Protects a navigation lidar on top of a truck's post from side knocks. Datum: the top of the post's cap z = 0, x forward from the cap's rear edge, the middle y = 0.

- The lidar's body is 106 mm square, centred at x = 85, from z = 57 to 121. Its window starts at 121 and must see all round.
- It stands on a levelling plate at z = 51 to 57, up to 81 mm to each side, which goes in from the front.
- Three M6 studs rise from the cap at (45, ±70) and (152, 0). Their lowest nuts can clamp the guard.
- Nuts under the levelling plate must stay within a spanner's reach.
- Leads go down at x = 52 through a 30 mm opening.
- 300 a year.

I fold one U from 3 mm DC01 sheet, open at front and rear. The levelling plate slides in from the front, and a spanner reaches the nuts from either end.

The floor has 6.6 mm holes for the studs and a 30 mm hole for the leads. The studs' lowest nuts clamp it to the cap, so it needs no screws of its own. The cheeks stand 97 mm from the middle outside, which leaves 13 mm beside the levelling plate.

The top is at 118 mm, 3 mm below the lidar's window, so nothing enters its view. There the cheeks turn inward with an 8 mm radius. These lips stiffen the free edges and end 60 mm from the middle, 7 mm from the lidar's body.

Each cheek narrows upward and has five slanted slots, 56 × 8 mm. The lips are folded before the cheeks, while the sheet still lies flat.

The model, in build123d:

```python
"""Lidar guard. A U with slotted cheeks, whose lips turn in beside the lidar; its origin is on the cap."""

import math
from build123d import *

SIDES = (-1, 1)
THICK, MEDIUM, THIN = 12, 8, 3  # steel plate and sheet
CLEAR = {3: 3.4, 4: 4.5, 5: 5.5, 6: 6.6, 8: 9, 10: 11, 12: 13.5, 16: 17.5}
BACK = 19
BACK_T = 3
FRAME_X = BACK + BACK_T
HEAD_Z = 1138
POST = (60, 120, 4)
POST_Z = (HEAD_Z + 2 * THICK, 1840)
POST_X = FRAME_X + POST[0] / 2
CAP_TOP = POST_Z[1] + MEDIUM
GUARD_X, GUARD_TOP_X, GUARD_HALF, GUARD_TOP, GUARD_LIP, GUARD_R = (-3, 166), (14, 152), 97, 1966, 60, 8
GUARD_SLOTS, GUARD_SLOT, GUARD_SLOT_Z = (5, 22), (56, 8, 58), 1922
LEVEL_STUDS = ((45, -70), (45, 70), (152, 0))
POST_CABLE_D = 30


def polar(r, degrees, centre=(0, 0)):
    return centre[0] + r * math.cos(math.radians(degrees)), centre[1] + r * math.sin(math.radians(degrees))


Y = Vector(0, 1, 0)
Z = Vector(0, 0, 1)


def circles(d, points):
    with Locations(*points):
        Circle(d / 2, mode=Mode.SUBTRACT)


def flange(a, b, out, toward, t, r, leg, angle=90):
    """A bend on the sheet's edge a-b, which lies in its inner face; leg counts from the bend's end."""
    plane = Plane(a, x_dir=out, z_dir=Vector(out).cross(toward))
    with BuildSketch(plane, mode=Mode.PRIVATE) as section:
        with Locations((0, r)):
            Circle(r + t)
            Circle(r, mode=Mode.SUBTRACT)
            Polygon((0, 0), *(polar(2 * (r + t), k * angle / 2 - 90) for k in range(3)), align=None, mode=Mode.INTERSECT)
        with Locations(Location(polar(r, angle - 90, (0, r)), angle)):
            Rectangle(leg, t, align=(Align.MIN, Align.MAX))
    return Solid.extrude(section.sketch.face(), Vector(b) - Vector(a))


t, high = THIN, GUARD_TOP - CAP_TOP
(rear, front), (top_rear, top_front) = GUARD_X, GUARD_TOP_X
floor, side, shoulder = GUARD_HALF - 2 * t, GUARD_HALF - t, high - GUARD_R - t
with BuildPart() as guard:
    with BuildSketch():
        with Locations(((rear + front) / 2, 0)):
            Rectangle(front - rear, 2 * floor)
        circles(POST_CABLE_D, [(POST_X, 0)])
        circles(CLEAR[6], LEVEL_STUDS)
    extrude(amount=t)
    for s in SIDES:
        add(flange((rear, s * floor, t), (front, s * floor, t), s * Y, Z, t, t, 20))
        with BuildSketch(Plane.XZ.offset(-s * (side + t / 2))):
            Polygon((rear, 20), (front, 20), (front, 40), (top_front, shoulder), (top_rear, shoulder), (rear, 40), align=None)
            with Locations(((rear + front) / 2, GUARD_SLOT_Z - CAP_TOP - 4)), GridLocations(GUARD_SLOTS[1], 1, GUARD_SLOTS[0], 1):
                SlotOverall(*GUARD_SLOT, mode=Mode.SUBTRACT)
        extrude(amount=t / 2, both=True)
        add(flange((top_rear, s * side, shoulder), (top_front, s * side, shoulder), Z, -s * Y, t, GUARD_R, side - GUARD_R - GUARD_LIP))

result = guard.part
```
